In a slide's carriage, a plastic guide plate lies on each side of a steel bracket and runs along a bore with 0.06 mm of play. The thickness behind the plate has to be adjustable at assembly.

- Bracket side: flat, 96 x 20 mm, but for the top 4.5 mm along its middle 41 mm, where the bracket's bend and its reliefs lie. On one of the bracket's two sides, four screw heads stand out, 5.7 mm across and 1.65 mm high, at 30 mm either side of the middle lengthways and 6.4 mm up and down.
- Guide plate: a shallow tray with a pocket of 96.3 x 20.1 mm that fits over the bracket's side. It has 6.4 mm holes for the heads, and an 8 mm magnet in its middle facing the bracket.
- Nominal thickness 0.3 mm, others in steps of 0.05 mm.
- The thin plastic must be backed so that it doesn't bend under side loads.
- Nothing else holds plate and bracket together until the carriage is in its bore.
- 10,000 a year, two a slide.

Two needs choose the material: an even thickness, and a pull from the magnet. Stainless 430 strip gives both, since it is magnetic and needs no coating. The magnet holds the shim in the tray and, through it, the tray on the bracket until the carriage is in.

The shim covers almost the whole pocket, 95.6 x 19.6 mm, so the plastic is backed from end to end. Only at the bracket's bend does the shim's upper edge overhang the flat, by 3 to 4 mm; the plastic there is 2.6 mm thick, so over that short reach it hardly bends. Small washers would set the same play but let the plate bend between them.

The four screw heads have to pass. Round holes would leave only thin strips at the long edges, so I open them to the edge as notches, 6.4 mm wide with round bottoms. Between each pair a neck of 6.4 mm remains. With notches only, the shim is blanked in one stroke without piercing punches. The corners have a 1 mm radius.

The model, in build123d:

```python
"""Guide shim."""

from build123d import *

SHIM_T = 0.3
GRIP_X = 30
GRIP_SCREW_Z = 6.4
GUIDE_SHIM, HEAD_ROOM = (95.6, 19.6), 6.4  # the shim backs the plate over its whole pocket; plate and shim both clear the bracket's screw heads
NOTCH_Y, NOTCH_R = GRIP_SCREW_Z - HEAD_ROOM / 2, 3

with BuildPart() as shim:
    with BuildSketch():
        RectangleRounded(*GUIDE_SHIM, 1)
        with GridLocations(2 * GRIP_X, 2 * NOTCH_Y + GUIDE_SHIM[1], 2, 2):
            RectangleRounded(HEAD_ROOM, GUIDE_SHIM[1], NOTCH_R, mode=Mode.SUBTRACT)
    extrude(amount=SHIM_T)

result = shim.part
```
